Needed: the conductor that joins two neighbouring cells of a battery row, plus pole to minus pole. There are 14 in a module, so 14,000 a year.

Datum is the midpoint between the poles, on their common face. The poles stand at ±37.1 mm. Each is an aluminium seat 16 mm across with an M6 stud 13 mm high. A sensing lug of 0.8 mm, a 1.5 mm spring washer and a 5.2 mm nut go on top, at 4 N m.

Cell thickness varies by ±0.5 mm. In service the cells swell and shrink, the poles shift by some tenths of a millimetre, and they must not be pushed or pulled. The current is 157 A continuous, without a fan. There is room for 28 mm either side of the pole line and 35 mm above the seats.

A solid copper bar would carry the current but push on the poles whenever the cells move. So the link is a stack of 15 copper foils of 0.2 mm, 25 mm wide: 75 mm², or 2.1 A/mm² at 157 A.

The foils are laid over a former and pressure welded only at the ends, so they bend singly in the hump between. The hump rises 10 mm, and its top lies 13 mm above the seats, well inside the 35 mm.

The welded ends are punched with slots of 6.6 × 8.6 mm along the link. Each lets its stud sit 1.3 mm off nominal either way, which covers the cells' tolerance. The ends run 12.5 mm past the stud axes and cover the 16 mm seats. With 3 mm of copper the stack on the stud is 10.5 mm high, so the 13 mm stud fills the nut. The link is tinned.

The model, in FreeCAD:

```python
"""Series link."""

import math
import FreeCAD as App
import Part
from FreeCAD import Vector

X = Vector(1, 0, 0)
SIDES = (-1, 1)
CLEAR = {3: 3.4, 4: 4.5, 5: 5.5, 6: 6.6, 8: 9}
CELL_T = 71.7
SEPARATOR = (175, 204, 0.5)
CELL_PAD, PAD_SQUEEZE = (170, 200, 3), 1  # microcellular polyurethane, 100 kPa when squeezed by a quarter
CELL_GAP = SEPARATOR[2] + CELL_PAD[2] - PAD_SQUEEZE
CELL_PITCH = CELL_T + CELL_GAP
BAR_W, BAR_T, BAR_CORNER, BAR_SLOT = 25, 3, 3, 2
HUMP_H = 10
HUMP_CREST = 16


def spread(pitch, count, middle=0):
    """Evenly spaced values about a middle."""
    return [middle + (k - (count - 1) / 2) * pitch for k in range(count)]


def rounded(points, radii):
    """A closed face through the points, each corner rounded to its radius; 0 leaves it sharp."""
    corners = []
    for k, (p, radius) in enumerate(zip(points, radii)):
        if not radius:
            corners.append((p, None, p))
            continue
        u = (points[k - 1] - p).normalize()
        v = (points[(k + 1) % len(points)] - p).normalize()
        half = u.getAngle(v) / 2
        reach = radius / math.tan(half)
        middle = p + (u + v).normalize() * (radius / math.sin(half) - radius)
        corners.append((p + u * reach, middle, p + v * reach))
    edges = []
    for (start, middle, end), following in zip(corners, corners[1:] + corners[:1]):
        if middle is not None:
            edges.append(Part.Arc(start, middle, end).toShape())
        edges.append(Part.LineSegment(end, following[0]).toShape())
    return Part.Face(Part.Wire(edges))


def band(points, wide, radius=None):
    """A band of even width along a centre line: the section of folded sheet. The inner radius is its width unless given."""
    line, radius = [Vector(0, y, z) for y, z in points], radius or wide
    ways = [(b - a).normalize() for a, b in zip(line, line[1:])]
    normals = [X.cross(way) for way in ways]
    mitres = [(a + b) * (1 / (1 + a.dot(b))) for a, b in zip(normals[:1] + normals, normals + normals[-1:])]
    right, left = [[p + m * (side * wide / 2) for p, m in zip(line, mitres)] for side in SIDES]
    right_radii, left_radii = [0], [0]
    for a, b in zip(ways, ways[1:]):
        left_inside = a.cross(b).x > 0
        left_radii.append(radius if left_inside else radius + wide)
        right_radii.append(radius + wide if left_inside else radius)
    right_radii.append(0)
    left_radii.append(0)
    return rounded(right + left[::-1], right_radii + left_radii[::-1])


def hump(long, thick):
    """The section of a humped link."""
    half = [(long / 2, BAR_T / 2), (HUMP_CREST / 2 + HUMP_H, BAR_T / 2), (HUMP_CREST / 2, BAR_T / 2 + HUMP_H)]
    return band([(-y, z) for y, z in half] + half[::-1], thick, BAR_T - (thick - BAR_T) / 2)


def slot(y, long, wide, deep):
    """A slot along Y, long between its centres, standing on the XY plane."""
    r, low, high = wide / 2, y - long / 2, y + long / 2
    edges = [
        Part.LineSegment(Vector(r, low, 0), Vector(r, high, 0)).toShape(),
        Part.Arc(Vector(r, high, 0), Vector(0, high + r, 0), Vector(-r, high, 0)).toShape(),
        Part.LineSegment(Vector(-r, high, 0), Vector(-r, low, 0)).toShape(),
        Part.Arc(Vector(-r, low, 0), Vector(0, low - r, 0), Vector(r, low, 0)).toShape(),
    ]
    return Part.Face(Part.Wire(edges)).extrude(Vector(0, 0, deep))


pitch = CELL_PITCH
threads = (6, 6)

long = pitch + BAR_W
bar = hump(long, BAR_T).translated(Vector(-BAR_W / 2, 0, 0)).extrude(Vector(BAR_W, 0, 0))
ends = [
    e for e in bar.Edges
    if abs(abs(e.CenterOfMass.x) - BAR_W / 2) < 0.01 and abs(abs(e.CenterOfMass.y) - long / 2) < 0.01
]
bar = bar.makeFillet(BAR_CORNER, ends)
for y, thread in zip(spread(pitch, 2), threads):
    bar = bar.cut(slot(y, BAR_SLOT, CLEAR[thread], BAR_T))

result = bar
Part.show(result)
```
